- Joins the end of a box-tube arm to a round bearing boss that lies across it. A pair is used, one on each flat side of the tube.
- Datum: the boss's axis. The boss is 49.8 mm across and 86 mm long, centred on the arm.
- The tube is 44.45 mm high and 50.8 mm wide, with 2.1 mm walls, and starts 27 mm from the axis. Tube and boss are weldable steel.
- The arm pushes on the boss with up to 4 kN along its length, shared by the pair.
- Room: a floor passes 35.9 mm below the axis, and the arm dips through a 70 mm wide slot in it.
- 300 a year, for a dusty hall.

The tube ends 2 mm short of the boss, so the force has to pass round the gap through plates on its sides. Each is a flat laser-cut piece of 6.35 mm S235, welded and painted.

The eye has a 31 mm radius, which clears the floor by 4.9 mm. Its 50.2 mm hole slips over the boss with 0.2 mm on each side for the weld. The ring left round it is 5.9 mm wide; 2 kN on its two sides would be 27 MPa even if they carried it alone.

From the eye the plate tapers to a 38 mm end, 154 mm from the axis. It overlaps the tube by 127 mm, so the long side welds feed the force gradually into a thin wall. The pair measures 63.5 mm over its outer faces and passes the 70 mm slot with 3 mm to spare on each side.

CAD program (FreeCAD, mm):

```python
"""Roller eye."""

import math
import FreeCAD as App
import Part
from FreeCAD import Vector

T6 = 6.35
BOSS_HOLE = 50


def sin(degrees):
    return math.sin(math.radians(degrees))


def cos(degrees):
    return math.cos(math.radians(degrees))


def hull(*circles):
    """The outline drawn taut round circles (x, y, radius), given anticlockwise; a radius of 0 is a corner."""
    turns = [math.degrees(math.atan2(b[1] - a[1], b[0] - a[0]) - math.acos((a[2] - b[2]) / math.dist(a[:2], b[:2])))
             for a, b in zip(circles, circles[1:] + circles[:1])]
    rim = lambda c, turn: Vector(c[0] + c[2] * cos(turn), c[1] + c[2] * sin(turn), 0)
    edges = []
    for k, circle in enumerate(circles):
        sweep = (turns[k] - turns[k - 1]) % 360
        if circle[2]:
            edges.append(Part.Arc(*(rim(circle, turns[k - 1] + sweep * f) for f in (0, 0.5, 1))).toShape())
        edges.append(Part.LineSegment(rim(circle, turns[k]), rim(circles[(k + 1) % len(circles)], turns[k])).toShape())
    return Part.Face(Part.Wire(edges))


eye = hull((0, 0, 31), (150, -15, 4), (150, 15, 4)).extrude(Vector(0, 0, T6))
eye = eye.cut(Part.makeCylinder(BOSS_HOLE / 2 + 0.1, T6 + 2, Vector(0, 0, -1)))

result = eye
Part.show(result)
```
